Each foot of a rolling toy has a small motor whose shaft must drive a crown gear at right angles, three to one. This part sits on the motor's shaft.

Datum: the motor's front face and axis.

- Shaft: 2 mm, knurled, 9.5 mm long. The knurls under the pinion stand 0.1 mm proud.
- Crown gear: 24 face teeth, module 0.5; axis 13.7 mm ahead of the face. The teeth lie between radii of 5.9 and 6.9 mm, with their tips 1.7 mm from the motor's axis and their roots 2.9 mm from it. Its hub has a radius of 3.3 mm.
- Speed 9,000 rpm; torque up to 1.2 mN m, in both directions.
- Must not creep on the shaft; no key or screw.
- Quiet, lightly greased, 200,000 a year.

Three to one against 24 teeth means 8 teeth. At module 0.5 that is a very small gear, and the bore decides its shape.

Standard teeth would leave a root circle of 2.75 and, as the gaps have straight floors, only 0.36 mm of wall round the shaft. I shift the teeth outward by 0.3 modules. The root becomes 3.05 and the wall 0.51, and the teeth are thicker at their feet. The tips, at 5.2 across, still clear the crown's roots by 0.3.

The bore is 1.98, pressed on the knurled shaft. The knurls bite 0.11 into the acetal, so the pinion can't creep round when the press slackens. They leave 0.4 of wall, so the first mouldings must be pressed on and watched for splits. The load is light: 1.2 N mm on a 2 mm radius is 0.6 N. Moulded acetal carries that, runs quietly and costs little.

The length is 3.5, flush with the shaft's end. It then covers 4.2 to 7.7 mm from the crown's axis: past both ends of the face teeth, so small errors in the motor's place don't matter, and clear of the hub.

CAD program (FreeCAD, mm):

```python
"""Motor pinion, along z; z = 0 is its end toward the motor, 6 mm ahead of the motor's front face."""

import math
import FreeCAD as App
import Part
from FreeCAD import Vector

MODULE, SHIFT, BACKLASH = 0.5, 0.3, 0.05  # backlash on each gear
PINION_TEETH = 8
SHAFT_D = 2
PRESS = 0.02
PINION_L = 3.5


def polar(radius, degrees):
    return Vector(radius * math.cos(math.radians(degrees)), radius * math.sin(math.radians(degrees)), 0)


def gear_face(teeth, shift, topped):
    """Involute teeth of 20 degrees; one points along +x."""
    pitch, angle = MODULE * teeth / 2, math.radians(20)
    base = pitch * math.cos(angle)
    tip = pitch + MODULE * (1 + shift) - topped
    root = pitch - MODULE * (1.25 - shift)

    def involute(a):
        return math.tan(a) - a

    def width(r):
        half = (math.pi / 2 + 2 * shift * math.tan(angle) - BACKLASH / MODULE) / teeth
        return math.degrees(half + involute(angle) - involute(math.acos(min(base / r, 1))))

    radii = (root, (max(base, root) + pitch + MODULE * shift) / 2, tip)

    def flank(n, way):
        return [polar(r, 360 * n / teeth + way * width(r)) for r in radii]

    edges = []
    for k in range(teeth):
        rise, fall, beyond = flank(k, -1), flank(k, 1), flank(k + 1, -1)
        edges += [
            Part.Arc(*rise).toShape(),
            Part.LineSegment(rise[2], fall[2]).toShape(),
            Part.Arc(*fall[::-1]).toShape(),
            Part.LineSegment(fall[0], beyond[0]).toShape(),
        ]
    return Part.Face(Part.Wire(edges))


def make_motor_pinion():
    gear = gear_face(PINION_TEETH, SHIFT, topped=0.05).extrude(Vector(0, 0, PINION_L))
    bore = Part.makeCylinder((SHAFT_D - PRESS) / 2, PINION_L + 2, Vector(0, 0, -1))
    return gear.cut(bore)


result = make_motor_pinion()
Part.show(result)
```
